- Housing for an emergency stop's normally closed contact, 4 A at 250 V. It holds two terminals and guides the pusher that opens them.
- Datum: the underside of two mounting bosses, on the stop's axis; depths run down. The bosses take 2.9 mm screws at x, y = 14, 14 and −14, −14 mm. A 2 mm cover lies between.
- Terminals: strips 7 x 1.6 mm under the cover, from y = 3 to 17.3 mm each way. At y = 13.5 mm, screws from below carry 7 mm square wire clamps; their heads reach 7.9 mm deep. Wires enter from the ends. Round each screw the strip has a 4.6 mm collar, 1.4 mm high, that stands in a 4.9 mm hole in the cover.
- Contact bridge: 15.8 mm along y, 5.4 mm wide; its ends go down to 9.9 mm deep.
- Pusher: 14 mm along x, 4.4 mm thick, foot 16.2 mm deep, stroke 6 mm.
- Return spring under it: 14 mm long at rest, 3.5 mm inside, 3.8 N at most.
- Room: case wall 32.5 mm deep; next housing 18.2 mm from the axis, 14 mm from 18 mm depth down.
- −15 to +60 °C; 20,000 a year.

Depth is the tight dimension. Pusher and spring need 16.2 + 14 = 30.2 mm, and a 1.6 mm floor makes 31.8 mm, which leaves 0.7 mm to the case wall. Only the narrow well goes that deep. It leaves the pusher's foot about 0.3 mm of play a side at rest, and a 6 mm high pin in its floor keeps the spring upright.

The bridge swings in a shallower chamber, 6 x 16.6 mm, with its floor 0.8 mm below the lowest point of the bridge's ends.

The terminals lie in beds 1.6 mm deep, flush with the deck, so the flat cover traps them. The beds are open at both ends; the collars, in the cover's holes, keep the strips from sliding. Under each screw a bay 7.4 mm wide keeps the square clamp from turning. The bay is open at the end for the wire, and its walls reach 8 mm deep, past the screw's head.

Two ears carry the mounting holes, so the body itself can stay 19 mm wide. Flame-retardant, glass-filled nylon insulates beside the arc. It also lets two 2.4 mm pegs be formed hot into heads that hold the cover.

CAD program (CadQuery, mm):

```python
"""Stop switch base."""

import math
import cadquery as cq

DRAFT = 0.6
PLAY = 0.15
STOP_STROKE = 6
NC_OPENS = 2.5
BLOCK_W = 35
BLOCK_WALL = 1.6
CHAMBER_W = 16.6
DECK_T = 3
PEG_D, PEG_HEAD, PEG_HEAD_H = 2.4, 4, 0.8
PUSHER_T = 4.4
STRIP = 1.6
BRIDGE_T = 1
TIP_H = 0.7
TAIL_H = 0.4
BRIDGE_W = 5.4
SCREW_Y = 13.5
FINGER_W = 7
FINGER_Y = 3
TAB_Y = 17.3
NC_DECK = -2
NC_L = 19
NC_PUSHER_L = 14
NC_FOOT = -16.2
NC_SCREWS, NC_PEGS = [(14, 14), (-14, -14)], [(-7, 13.5), (7, -13.5)]
NC_SEAT = NC_DECK - STRIP - 2 * TIP_H
FITTED = {"Return spring": 14}


def level(z):
    return cq.Workplane("XY", origin=(0, 0, z))


def rounded(w, h, r):
    return cq.Sketch().rect(w, h).vertices().fillet(r)


def widening(z0, z1, w, h, r=0):
    """A block of w x h at height z0, widening by the draft angle on the way to z1."""
    grow = abs(z1 - z0) * math.tan(math.radians(DRAFT))
    w, h = w + 2 * grow, h + 2 * grow
    sketch = rounded(w, h, r + grow) if r else cq.Sketch().rect(w, h)
    return level(z1).placeSketch(sketch).extrude(z0 - z1, taper=DRAFT)


def terminal_seats(body, deck):
    """On a base: beds for the conductors, and a walled bay for each clamp plate."""
    bay = FINGER_W + 2 * PLAY
    wall_y = SCREW_Y - 0.6
    walls = (
        level(deck - DECK_T)
        .pushPoints([(0, wall_y), (0, -wall_y)])
        .rect(bay + 2.8, 8.6)
        .extrude(-3, taper=DRAFT)
    )
    bed_start = FINGER_Y - 1.5
    bed_y = (bed_start + TAB_Y) / 2
    beds = (
        level(deck)
        .pushPoints([(0, bed_y), (0, -bed_y)])
        .rect(bay, TAB_Y - bed_start)
        .extrude(-STRIP)
    )
    body = body.union(walls).cut(beds)
    opening = widening(deck, deck - DECK_T - 3, bay + 0.1, 10)
    for y in (SCREW_Y + 1.5, -SCREW_Y - 1.5):
        body = body.cut(opening.translate((0, y, 0)))
    return body


def cover_pegs(body, places, deck, top):
    """The pegs as heat-staked over the cover. They are moulded straight, 2.2 mm proud of it, so that it can go on."""
    pegs = level(deck).pushPoints(places).circle(PEG_D / 2).extrude(top - deck, taper=DRAFT)
    heads = level(top).pushPoints(places).circle(PEG_HEAD / 2).extrude(PEG_HEAD_H, taper=8)
    return body.union(pegs).union(heads)


def well(body, length, deck, floor):
    """The well in which the pusher and its return spring run."""
    outside = widening(
        floor - BLOCK_WALL,
        deck,
        length + 2 * (PLAY + BLOCK_WALL) - 0.4,
        PUSHER_T + 2 * (PLAY + BLOCK_WALL),
        1,
    )
    inside = widening(floor, deck, length + 2 * PLAY, PUSHER_T + 2 * PLAY)
    pin = level(floor).circle(3.2 / 2).extrude(6, taper=2)  # keeps the spring straight
    return body.union(outside).cut(inside).union(pin)


def nc_plate():
    plate = level(NC_DECK).placeSketch(rounded(NC_L, BLOCK_W, 1)).extrude(-DECK_T, taper=DRAFT)
    ears = (
        level(NC_DECK)
        .pushPoints([(0.75 * x, y) for x, y in NC_SCREWS])
        .slot2D(0.5 * 14 + 6.6, 6.6)
        .extrude(-DECK_T, taper=DRAFT)
    )
    return plate.union(ears)


floor = NC_SEAT - BRIDGE_T - TAIL_H - (STOP_STROKE - NC_OPENS) - 0.8

body = nc_plate().union(
    widening(floor - BLOCK_WALL, NC_DECK, BRIDGE_W + 0.6 + 2 * BLOCK_WALL, CHAMBER_W + 2.6, 1)
)
body = well(body, NC_PUSHER_L, NC_DECK, NC_FOOT - FITTED["Return spring"])
body = terminal_seats(body, NC_DECK)
body = cover_pegs(body, NC_PEGS, NC_DECK, 0)
body = body.cut(widening(floor, NC_DECK, BRIDGE_W + 0.6, CHAMBER_W))

result = body.cut(level(-10).pushPoints(NC_SCREWS).circle(1.6).extrude(20))
```
